Nitrogen seeping through a foil screen keeps powder off the hot underside of a wafer-coating head. This part closes the space behind one screen, and with its twin ties two end plates into a frame.

In mm from the head's centre at bench level, x outward, y lengthwise, z up:
- End plates: stainless, inner faces at y = ±126. They hang loosely and may slide as the frame grows.
- Screen: springy 0.3 mm foil, changed by hand from below. Its lower edge is at x = 8.7 with its underside at z = 15.9; its upper edge is at z = 43.8 with its outer face at x = 47.6.
- A 4.76 mm nitrogen tube at x = 43.75, z = 34 blows upward at this part.
- Stay clear of the gas nose (x up to 6), the floor above (underside z = 25, out to x = 34) and a wall rising from it (outer face x = 36). Spent gas needs the room beyond x = 50.
- 400 °C; silica powder; etching in dilute hydrofluoric acid.
- 200 a year.

The space to be closed is stepped: low beside the gas nose, higher outside the wall. A sheet with five right-angle folds follows that step. It leaves 1.1 mm to the nose, 0.6 mm under the floor and 1.1 mm to the wall.

It is 0.8 mm 304 sheet, laser cut and folded from both edges inward. Aluminium would lose its strength at 400 °C and dissolve in the acid.

The outermost fold on each side forms a lip. The foil springs in behind the two lips, which overlap it by 2.3 mm below and 3.3 mm above, and it can be pinched out without tools.

The part is 252 mm long, the full distance between the end plates, and is welded to both. It thus sets their spacing. Heated from 20 to 400 °C it grows 252 × 17e-6 × 380 = 1.6 mm, which the sliding end plates allow.

The nitrogen jets strike its top, 8 mm above the tube, and spread before they reach the screen.

The model, in CadQuery:

```python
"""Injector shield back. The two span the end plates as the shield's frame; lips along both edges hold the screen."""

import cadquery as cq
from math import copysign

RISER_Y = 134
RISER_INSET = 8
SHIELD_L = 2 * (RISER_Y - RISER_INSET)
BACK_T = 0.8
INJECTOR_X, INJECTOR_Z = 48, 15.5
INJECTOR_BACK = [(11, INJECTOR_Z), (7.5, INJECTOR_Z), (7.5, 24), (37.5, 24), (37.5, 45), (INJECTOR_X, 45), (INJECTOR_X, 40.5)]
line = INJECTOR_BACK
thickness = BACK_T
radius = BACK_T
length = SHIELD_L

# Inside and outside corner of each square bend, half a thickness off the centre line
half = thickness / 2
inner, outer = [], []
for (ax, az), (x, z), (bx, bz) in zip(line, line[1:], line[2:]):
    dx = copysign(half, ax + bx - 2 * x)
    dz = copysign(half, az + bz - 2 * z)
    inner.append((x + dx, z + dz))
    outer.append((x - dx, z - dz))

# The third bend turns the other way, so the two sides swap there
(x0, z0), (x1, z1) = line[0], line[-1]
side_a = [(x0, z0 - half), *outer[:2], inner[2], *outer[3:], (x1 + half, z1)]
side_b = [(x0, z0 + half), *inner[:2], outer[2], *inner[3:], (x1 - half, z1)]


def at_corners(corners):
    return lambda e: any(
        abs(e.Center().x - x) < 0.01 and abs(e.Center().z - z) < 0.01 for x, z in corners
    )


result = (
    cq.Workplane("XZ")
    .polyline(side_a + side_b[::-1])
    .close()
    .extrude(length / 2, both=True)
    .edges("|Y")
    .filter(at_corners(inner))
    .fillet(radius)
    .edges("|Y")
    .filter(at_corners(outer))
    .fillet(radius + thickness)
)
```
